This end cover carries a 37 kg servo motor on its machine and holds the shaft's front bearing, which loads it with 1.9 kN, besides 52 N·m of torque. Measured back from the mounting face, it holds a 52 by 7 mm shaft seal from 1 mm and an 80 by 18 mm bearing from 13 mm, meets the housing's face at 18 mm with a 176 mm bore 9 mm deep and four M8 threads at ±58 and ±79 mm, and takes four M5 screws on the diagonals of a 110 mm circle, which hold the 14 N·m brake and pull a retainer, its face at 33.2 mm, onto the bearing. The machine has a 130 mm pilot bore and either four M12 bolts on a 215 mm circle or four M10 screws on a 165 mm circle, all on the diagonals; coolant must stay out, and 3,000 are needed a year.

Pockets, ribs and bosses on both sides would be slow to mill 3,000 times, so the flange is die-cast in A380, with about 0.5 mm of stock where it is turned.

The centre is a web 4 mm thick between the front and rear recesses. Eight ribs tie the bearing hub to the spigot. The hub ends at 33 mm, 0.2 mm short of the retainer, so that the screws clamp the bearing and not the casting.

The M8 heads must not touch the machine. They sit in corner pockets 10 mm deep, with 8 mm of metal under each head. The M10 threads are blind, 15 mm deep, and bosses close them from behind, so they open no path for coolant. The spigot has a groove for a 2 mm O-ring. The corners are clipped but leave about 6 mm outside the 14 mm holes.

The part in CadQuery (millimetres):

```python
"""Front flange."""

import cadquery as cq
from math import cos, radians, sin, sqrt, tan

FRAME = 192
STOCK = 0.5  # on the machined faces of castings
DRAFT = 1
POCKET_DRAFT = 3
PITCH = {3: 0.5, 4: 0.7, 5: 0.8, 6: 1, 8: 1.25, 10: 1.5, 20: 1.5}  # M20 is a fine thread
TAP_DRILL = {3: 2.5, 4: 3.3, 5: 4.2, 6: 5, 8: 6.8, 10: 8.5, 20: 18.5}
CLEARANCE = {3: 3.4, 4: 4.5, 5: 5.5, 8: 9}
DRILL_ANGLE = 140
GROOVE_W = 2.7
GROOVE_DEPTH = 1.6
SPIGOT_D, SPIGOT_BORE, SPIGOT_L, SPIGOT_PLAY = 176, 167, 8, 0.06  # centres the flange in the housing
GROOVE_FROM = 2.3  # from the joint face to a spigot's groove
TIE_X, TIE_Y = 58, 79  # the M8 screws into the housing
FLANGE_T, FLANGE_CLIP = 18, 21
PILOT_D, PILOT_H, PILOT_BORE = 130, 4, 122
MOUNT_CIRCLE, MOUNT_HOLE, INNER_CIRCLE = 215, 14, 165
RECESS_FLOOR, RING_POCKET_FLOOR, CORNER_POCKET_FLOOR = 7, 12, 10
RING_POCKET_RADII = 66, 84.5
RING_POCKET_WEDGE = [(2.5, 40), (38.5, 40), (57.5, 89), (2.5, 89)]
CORNER_POCKET = [(66, 88.5, 3), (25, 88.5, 3), (48.5, 75.5, 4), (51.5, 68.5, 5), (66, 68.5, 8)]
EJECTOR_R, RIB_EJECTOR_R, RIB_PAD_AT = 44.5, 72.5, 2.5
SEAL_D, SEAL_W, SEAL_AT = 52, 7, 1
FRONT_BEARING, FRONT_BEARING_AT = (40, 80, 18), 13  # 6208
SEAT_PLAY = 0.02
HUB_END = 33
RECESS_HOLE_CIRCLE = 98
BRAKE_CIRCLE = 110


def outline(corners, plane="XY", z=0):
    """A closed wire through corners, each (u, v) or (u, v, radius)."""
    points, runs = [cq.Vector(*c[:2]) for c in corners], []
    for k, corner in enumerate(corners):
        back = (points[k - 1] - points[k]).normalized()
        on = (points[(k + 1) % len(points)] - points[k]).normalized()
        reach = corner[2] / tan(back.getAngle(on) / 2) if len(corner) == 3 else 0
        runs.append((points[k] + back * reach, points[k] + on * reach, reach))
    wire = cq.Workplane(plane, origin=(0, 0, z)).moveTo(runs[0][1].x, runs[0][1].y)
    for start, end, reach in runs[1:] + runs[:1]:
        wire = wire.lineTo(start.x, start.y)
        if reach:
            wire = wire.tangentArcPoint((end.x, end.y), relative=False)
    return wire.close()


def half_section(corners):
    return outline(corners, "XZ")


def beyond(contour, r=None, z=None):
    """What a turning tool takes away: all between its contour and a radius or a z."""
    (r0, z0), (r1, z1) = contour[0], contour[-1]
    return half_section([*contour, (r, z1), (r, z0)] if z is None else [*contour, (r1, z), (r0, z)])


def polar(r, angle):
    return r * cos(radians(angle)), r * sin(radians(angle))


def slope(angle):
    return tan(radians(angle))


def drilled_depth(d, thread):
    return thread + 2 * PITCH[d]


def point_of(d):
    return d / 2 / slope(DRILL_ANGLE / 2)


def tapped(d, thread):
    """A countersunk tapped hole that goes down from z = 0 and ends in the drill's point."""
    core, depth, sink = TAP_DRILL[d] / 2, drilled_depth(d, thread), d / 2 + 0.3
    return half_section([(0, 3), (sink, 3), (sink, 0), (d / 2, -0.3), (d / 2, -thread), (core, -thread), (core, -depth),
                         (0, -depth - point_of(2 * core))]).revolve()


def groove_section(diameter, z):
    a, b = diameter / 2 - GROOVE_DEPTH, diameter / 2 + 1
    return half_section([(a, z), (b, z), (b, z + GROOVE_W), (a, z + GROOVE_W)])


def cone(bottom, top, height, z):
    """An upright cone that stands on z."""
    return cq.Workplane(obj=cq.Solid.makeCone(bottom, top, height, cq.Vector(0, 0, z), cq.Vector(0, 0, 1)))


def around(body, r=0, start=0, count=4):
    """Copies of a body, evenly spaced on a circle about Z."""
    body = body.translate((r, 0, 0))
    copies = []
    for k in range(count):
        copies += body.rotate((0, 0, 0), (0, 0, 1), start + k * 360 / count).vals()
    return cq.Workplane("XY").newObject(copies)


SPIGOT_R = (SPIGOT_D - SPIGOT_PLAY) / 2
FLANGE_REACH = 126  # clears the corners as the flange turns
FRONT_SEAT_R = (FRONT_BEARING[1] + SEAT_PLAY) / 2
SPIGOT_FOOT_R, SPIGOT_TIP_R = 88.8, 88.3  # as cast
RECESS_BACK, POCKET_BACK, SPIGOT_END = 11, 16.5, FLANGE_T + SPIGOT_L + STOCK  # stations on the flange's inner side
FLANGE_CENTRE = [(25.6, SEAL_AT), (29.5, SEAL_AT, 1.5), (31, 5, 2), (38.5, 5, 1.5), (40, RECESS_FLOOR, 1), (59, RECESS_FLOOR, 3),  # seal boss and recess
                 (PILOT_BORE / 2, -PILOT_H - STOCK), (65.3, -PILOT_H - STOCK), (65.6, -STOCK), (65.6, RECESS_BACK),  # pilot
                 (46.3, RECESS_BACK, 2), (45.3, HUB_END + STOCK), (39.8, HUB_END + STOCK), (39.1, FRONT_BEARING_AT + STOCK),  # bearing hub
                 (34.5, FRONT_BEARING_AT + STOCK), (34, 9.5, 1), (24.6, 9.5), (24.3, 7.5), (25.2, 7.5)]  # seal's shoulder
BACK_RECESS = [(0, RECESS_BACK), (62.3, RECESS_BACK, 1.2), (62.8, POCKET_BACK, 1.5), (SPIGOT_BORE / 2 - 0.1, POCKET_BACK, 1.5),
               (SPIGOT_BORE / 2 + 0.5, SPIGOT_END), (0, SPIGOT_END)]
FLANGE_FACE = [(59, -PILOT_H), (PILOT_D / 2 - 0.5, -PILOT_H), (PILOT_D / 2, -PILOT_H + 0.5), (PILOT_D / 2, 0), (FLANGE_REACH, 0)]
FLANGE_BACK = [(81, FLANGE_T + SPIGOT_L), (SPIGOT_R - 0.6, FLANGE_T + SPIGOT_L), (SPIGOT_R, FLANGE_T + SPIGOT_L - 1), (SPIGOT_R, FLANGE_T), (FLANGE_REACH, FLANGE_T)]
FLANGE_SEAT = [(FRONT_SEAT_R + 0.7, HUB_END), (FRONT_SEAT_R, HUB_END - 0.7), (FRONT_SEAT_R, FRONT_BEARING_AT), (25, FRONT_BEARING_AT), (25, 7)]
SEAL_SEAT = [(SEAL_D / 2 + 0.5, SEAL_AT), (SEAL_D / 2, SEAL_AT + 0.8), (SEAL_D / 2, SEAL_AT + SEAL_W), (24, SEAL_AT + SEAL_W)]
BRAKE_THREAD, INNER_THREAD = 11, 15  # both blind
RECESS_BOSS_END, BRAKE_BOSS_END, BRAKE_BOSS_D = 20.5, 25, 11
SIDE_CORE = [(-30, 84.6, 2), (0, 90, 80), (30, 84.6, 2), (30, 92.8, 2), (-30, 92.8, 2)]  # lighten the flange from behind
SHALLOW_CORE = [(27, 85.3, 1), (38, 81.1, 20), (48, 75.3, 1), (50, 85, 4), (67, 88, 1), (67, 92.6, 1), (27, 92.6, 1)]
CORE_PINS = [(*polar(70, 45), 4.5), (*polar(93.5, 45), 2.8), (88.5, 71.5, 3.2), (71.5, 88.5, 3.2)]  # x, y and radius
BACK_CORE_DEPTH, SHALLOW_CORE_DEPTH = 13, 3
BACK_RIBS, BACK_RIB_END = 8, 24


def ring_pocket():
    inner, outer = RING_POCKET_RADII
    lean = (RING_POCKET_FLOOR + STOCK) * slope(POCKET_DRAFT)
    ring = half_section([(inner, -STOCK), (outer, -STOCK), (outer - lean, RING_POCKET_FLOOR), (inner + lean, RING_POCKET_FLOOR)]).revolve()
    wedge = outline(RING_POCKET_WEDGE, z=-1).extrude(RING_POCKET_FLOOR + 2, taper=POCKET_DRAFT)
    pocket = ring.intersect(wedge)
    pocket = pocket.edges().filter(lambda e: 1 < e.Center().z < RING_POCKET_FLOOR - 1).fillet(2.5)
    return pocket.faces(">Z").edges().fillet(1.2)


def corner_pocket():
    pocket = outline(CORNER_POCKET, z=-STOCK).extrude(CORNER_POCKET_FLOOR + STOCK, taper=POCKET_DRAFT)
    return pocket.faces(">Z").edges().fillet(1.2)


def flange_casting():
    half, clip = FRAME / 2, FRAME / 2 - FLANGE_CLIP
    pockets = ring_pocket().union(corner_pocket()).mirror("YZ", union=True)

    back = FLANGE_T + STOCK
    back_cores = (
        outline(SHALLOW_CORE, z=back).extrude(-SHALLOW_CORE_DEPTH, taper=POCKET_DRAFT)
        .mirror("YZ", union=True)
        .union(outline(SIDE_CORE, z=back).extrude(-BACK_CORE_DEPTH, taper=2))
    )
    for x, y, r in CORE_PINS:
        back_cores = back_cores.union(cone(r - 0.7, r, BACK_CORE_DEPTH, back - BACK_CORE_DEPTH).translate((x, y, 0)))

    foot, top = [
        outline([(44, -side), (reach, -side), (reach, side), (44, side)], z=start).extrude(end - start, taper=2)
        for start, end, reach, side in ((RECESS_BACK - 0.5, POCKET_BACK - 0.5, 63, 1.9), (POCKET_BACK - 0.5, BACK_RIB_END, 85, 1.7))
    ]
    rib = foot.union(top)

    boss_r, tie = BRAKE_BOSS_D / 2, 2
    waist = sqrt(boss_r**2 - tie**2)
    brake_boss = (
        cq.Workplane("XY", origin=(0, 0, RECESS_BACK - 0.5))
        .moveTo(-12, -tie)
        .lineTo(-waist, -tie)
        .threePointArc((boss_r, 0), (-waist, tie))
        .lineTo(-12, tie)
        .close()
        .extrude(BRAKE_BOSS_END - RECESS_BACK + 0.5, taper=1.5)
    )

    eighths = [(half, clip), (clip, half), (-clip, half), (-half, clip), (-half, -clip), (-clip, -half), (clip, -half), (half, -clip)]
    flange = (
        outline([(*c, 6) for c in eighths], z=back).extrude(-FLANGE_T - 2 * STOCK, taper=DRAFT)
        .union(half_section([(0, RECESS_BACK), (SPIGOT_FOOT_R, RECESS_BACK), (SPIGOT_TIP_R, SPIGOT_END), (0, SPIGOT_END)]).revolve())
        .cut(half_section(BACK_RECESS).revolve())
        .cut(cq.Workplane("XY", origin=(0, 0, -1)).circle((PILOT_D + PILOT_BORE) / 4).extrude(RECESS_BACK + 1))
        .union(half_section(FLANGE_CENTRE).revolve())
        .cut(around(pockets))
        .cut(around(back_cores))
        .union(around(rib, start=180 / BACK_RIBS, count=BACK_RIBS))
    )
    # close the blind holes in the recess
    flange = flange.union(around(cone(5, 4.6, RECESS_BOSS_END - RECESS_BACK + 1, RECESS_BACK - 1), RECESS_HOLE_CIRCLE / 2))
    # bosses of the brake's screws, tied to the hub
    flange = flange.union(around(brake_boss, BRAKE_CIRCLE / 2, 45))
    # ejector pads on the ribs
    flange = flange.union(around(cone(4, 4.5, 10, RIB_PAD_AT), RIB_EJECTOR_R))
    # ejector pads in the recess
    flange = flange.union(around(cone(3.4, 3.6, 2, RECESS_FLOOR - 0.4), EJECTOR_R, 45))
    # close the inner mounting holes
    flange = flange.union(around(cone(6.2, 5.8, 6, POCKET_BACK - 0.5), INNER_CIRCLE / 2 - 1, 45))
    # cored leads
    for circle, r, depth in ((MOUNT_CIRCLE, 6.7, FLANGE_T + 2 * STOCK), (INNER_CIRCLE, 4.15, INNER_THREAD + 2.5)):
        flange = flange.cut(around(cone(r, r - 0.6, depth, -STOCK), circle / 2, 45))
    # blind holes in the recess
    flange = flange.cut(around(cone(2.15, 1.6, 10.5, RECESS_FLOOR - 0.5), RECESS_HOLE_CIRCLE / 2))
    # cored leads
    return flange.cut(around(cone(1.4, 1.95, 12, BRAKE_BOSS_END - 12), BRAKE_CIRCLE / 2, 45))


flange = flange_casting()
for section in (beyond(FLANGE_FACE, z=-6), beyond(FLANGE_BACK, z=30), beyond([(0, HUB_END), (60, HUB_END)], z=36),
                beyond(FLANGE_SEAT, r=0), beyond(SEAL_SEAT, r=0), groove_section(2 * SPIGOT_R, FLANGE_T + GROOVE_FROM)):
    flange = flange.cut(section.revolve())

drills = cq.Workplane("XY", origin=(0, 0, -1))
mount_holes = drills.polarArray(MOUNT_CIRCLE / 2, 45, 360, 4).circle(MOUNT_HOLE / 2).extrude(FLANGE_T + 2)
flange = flange.cut(mount_holes)
inner_hole = tapped(10, INNER_THREAD).rotate((0, 0, 0), (1, 0, 0), 180)
flange = flange.cut(around(inner_hole, INNER_CIRCLE / 2, 45))
tie_holes = (
    cq.Workplane("XY", origin=(0, 0, -1))
    .rarray(2 * TIE_X, 2 * TIE_Y, 2, 2)
    .circle(CLEARANCE[8] / 2)
    .extrude(FLANGE_T + 2)
)
flange = flange.cut(tie_holes)
brake_hole = tapped(5, BRAKE_THREAD).translate((0, 0, BRAKE_BOSS_END))
flange = flange.cut(around(brake_hole, BRAKE_CIRCLE / 2, 45))

result = flange
```
